A solenoid valve needs a plate under its coil that leads magnetic flux into the armature and holds the pressurised parts down. Datum: armature axis at the plate's underside, z up, main valve axis at y 11.

- Guide tube: 6.4 mm outside, rising through the plate. Its 15 mm flange lies underneath, with a 0.4 mm radius at the root.
- Armature: 21 mm² of steel section inside that tube.
- Coil frame: stands on top, with two tabs 1.6 x 4 mm pointing down at x ±9.6, y 0.
- Screws to the housing: 2.2 mm, from above, at (±9.7, 7.2) and (±9.7, 14.8).
- Pilot seat plate, below: two M2 screws come up through it at (±5.2, -7.5).
- Housing inside: 25 mm wide, y -10.5 to 21.5, with 4.5 mm bosses in the corners.

At proof pressure air pushes up with at most 135 N round the armature axis and 181 N round the main axis. Indoors, -10 to 50 °C. Make 20,000 a year.

Flux and force both pass through this plate, so it has to be a strong, magnetic steel. S355 in 1.6 mm gives both. A progressive die pierces, countersinks, taps and blanks it, and zinc keeps off rust.

The guide tube passes through a 6.5 mm hole, which leaves 0.05 mm a side round the tube and so adds little to the flux's gap. A countersink to 7.1 mm below clears the radius at the tube's flange. The straight part of the hole still has π × 6.5 × 1.3 = 27 mm² of steel, more than the armature's 21 mm².

The four housing screws all sit behind the armature axis. Held there alone, the plate's front would be a free lever for the air under it. Two M2 threads ahead of the seal tie the plate to the pilot seat plate. They take about half of the 135 N, or 34 N each.

Two slots of 1.7 x 4.1 mm take the frame's tabs, which are staked underneath. The outline follows the housing wall and bosses with about 0.25 mm play.

The model, in OpenSCAD:

```openscad
// Flux plate. The origin is the middle of the housing's plan, at the plate's underside;
// the brief's datum, the armature axis, stands at y = PILOT_Y = -5.5 here.

$fn = 96;

ST_CLEAR = 2.5;
VALVE_W = 28;
VALVE_L = 35;
WALL = 1.5;
EDGE_R = 0.7;
NOTCH_L = 6;
NOTCH_R = 3;
MAIN_Y = 5.5;
PILOT_Y = -5.5;
PILOT_SCREW_X = 9.7;
PILOT_SCREW_Y = 3.8;
PILOT_SCREWS = [for (j = [-1, 1], i = [-1, 1]) [i * PILOT_SCREW_X, MAIN_Y + j * PILOT_SCREW_Y]];
FLANGE_SCREWS = [[-5.2, -13], [5.2, -13]];
M2_D = 2;
IRON_T = 1.6;
FLUX_PLAY = 0.25;
FRAME_GAP = 17.6;
TAB_W = 4;
TAB_PLAY = 0.1;
GUIDE_HOLE = 6.5;
GUIDE_SINK = 7.1;
eps = 0.01;

// The plan of the housing's inside, between its four screw bosses.
module room(wall, corner_l, corner_r) {
    offset(r = EDGE_R) offset(delta = -EDGE_R)
        difference() {
            square([VALVE_W - 2 * wall, VALVE_L - 2 * wall], center = true);
            for (x = [-1, 1], y = [-1, 1])
                translate([x * VALVE_W / 2, y * VALVE_L / 2])
                    offset(r = corner_r)
                        square(2 * (corner_l - corner_r), center = true);
        }
}

module holes(screws, d) {
    for (p = screws)
        translate(p) circle(d = d);
}

difference() {
    linear_extrude(IRON_T)
        difference() {
            room(WALL + FLUX_PLAY, NOTCH_L + FLUX_PLAY, NOTCH_R + FLUX_PLAY);
            translate([0, PILOT_Y]) {
                circle(d = GUIDE_HOLE);
                for (i = [-1, 1])
                    translate([i * (FRAME_GAP + IRON_T) / 2, 0])
                        square([IRON_T + TAB_PLAY, TAB_W + TAB_PLAY], center = true);
            }
            holes(PILOT_SCREWS, ST_CLEAR);
            holes(FLANGE_SCREWS, M2_D);
        }
    // 90 degree countersink on the underside
    translate([0, PILOT_Y, -eps])
        cylinder(h = GUIDE_SINK / 2 + eps, r1 = GUIDE_SINK / 2 + eps, r2 = 0);
}
```
